One piece, please, for three places on a sprung rover leg: inner pivots, outer pivots and shock tops. That makes 7,500 a year.

Datum: the mounting face, midway between its two screws, on the piece's mid-plane. The screws are 6-32, 6.35 long, at ±13.47, through a 2.29 mm wall or a 2.66 mm plate. The pivots are 6-32 screws held in this piece, parallel to the face, at ±13.47 and 6.35 out.

As a shock top, it holds the shock's eye at the upper pivot position, 10.9 to one side of the mid-plane: the left on three legs, the right on the other three. The shock hangs past the piece. At full droop it is 127 long and runs 119.9 down, 40.9 out and 8.7 back toward the piece's side. It has a 17.5 mm collar 16.6 to 19.6 below the eye, then a 16.5 mm spring. Worst loads: 145 N at the eye, of which 117 N is toward the wall, and 170 N at a pivot. Outdoors, muddy.

The piece is a short C from 9.5 × 6.35 mm flat bar in 6061-T6, 33.4 mm long, with a foot over each mounting screw. Bar stock leaves only the notch, relief, bevels and holes to machine, which matters at 7,500 a year.

Mounting and pivot screws cross inside each foot. Behind the wall, 4.06 mm of screw is left, over a full diameter of thread, and it stops 0.5 mm short of the pivot screw.

The shock shapes the rest. A plain bar would stand about 7 mm from its axis at the collar, whose radius is 8.75, so the middle is relieved by 3.8 mm. The foot's inner corner would lie 7.7 mm from the axis, inside the spring's 8.25, so it gets a 45° bevel up to 1.5 mm deep. Both feet have it, so one piece serves left and right, turned end for end. The relieved side must face the shock: the other way up, the plain side would foul the collar by about 1.7 mm at full droop.

At the eye, 117 N acts 7.8 mm beyond the foot's edge and pulls about 290 N on a screw, well within its clamp. Two more tapped holes sit in the thin middle.

The part in build123d (millimetres):

```python
"""Bracket."""

from math import radians, sin
from build123d import *

UNC = 3.5
CHANNEL = 38.1
HALF = CHANNEL / 2
OUTER_STEP = HALF * sin(radians(45))  # the 1.5 inch bolt circle
EDGE_STEP = HALF - OUTER_STEP
BRACKET_L, BRACKET_D, BRACKET_T, NOTCH_R = 33.4, 9.525, 6.35, 2.5
FOOT_L, FOOT_H, RELIEF, PIVOT_OUT = 6.4, 3.2, 3.8, 6.35
FOOT_THREAD = 5.3
BEVEL_AT, BEVEL_TURN = 2.4, 15  # from the pivot hole: the inner corner of each foot is bevelled for the shock's spring to pass at full droop
UP = (Align.CENTER, Align.CENTER, Align.MIN)
DOWN = (Align.CENTER, Align.CENTER, Align.MAX)


def bracket_outline():
    """Along the bracket, and out from its feet."""
    with BuildSketch() as outline:
        with Locations((0, BRACKET_D / 2)):
            Rectangle(BRACKET_L, BRACKET_D)
        RectangleRounded(BRACKET_L - 2 * FOOT_L, 2 * FOOT_H, NOTCH_R, mode=Mode.SUBTRACT)
    return outline.sketch


BRACKET_HOLES = [(x, PIVOT_OUT) for x in (-OUTER_STEP, -EDGE_STEP, EDGE_STEP, OUTER_STEP)]

with BuildPart() as bracket:
    extrude(bracket_outline(), BRACKET_T / 2, both=True)
    with Locations((0, 0, BRACKET_T / 2)):
        Box(BRACKET_L - 2 * FOOT_L, 2 * BRACKET_D + 2, RELIEF, align=DOWN, mode=Mode.SUBTRACT)
    with Locations([Pos(side * OUTER_STEP, PIVOT_OUT, BRACKET_T / 2) * Rot(0, 0, side * BEVEL_TURN) * Pos(0, BEVEL_AT) for side in (-1, 1)]):
        Box(BRACKET_D, BRACKET_D, BRACKET_T, rotation=(-45, 0, 0), align=UP, mode=Mode.SUBTRACT)
    with Locations(BRACKET_HOLES):
        Hole(UNC / 2)  # tapped 6-32
    with Locations(Plane.XZ), GridLocations(2 * OUTER_STEP, 0, 2, 1):
        Hole(UNC / 2, FOOT_THREAD)  # tapped 6-32

result = bracket.part
```
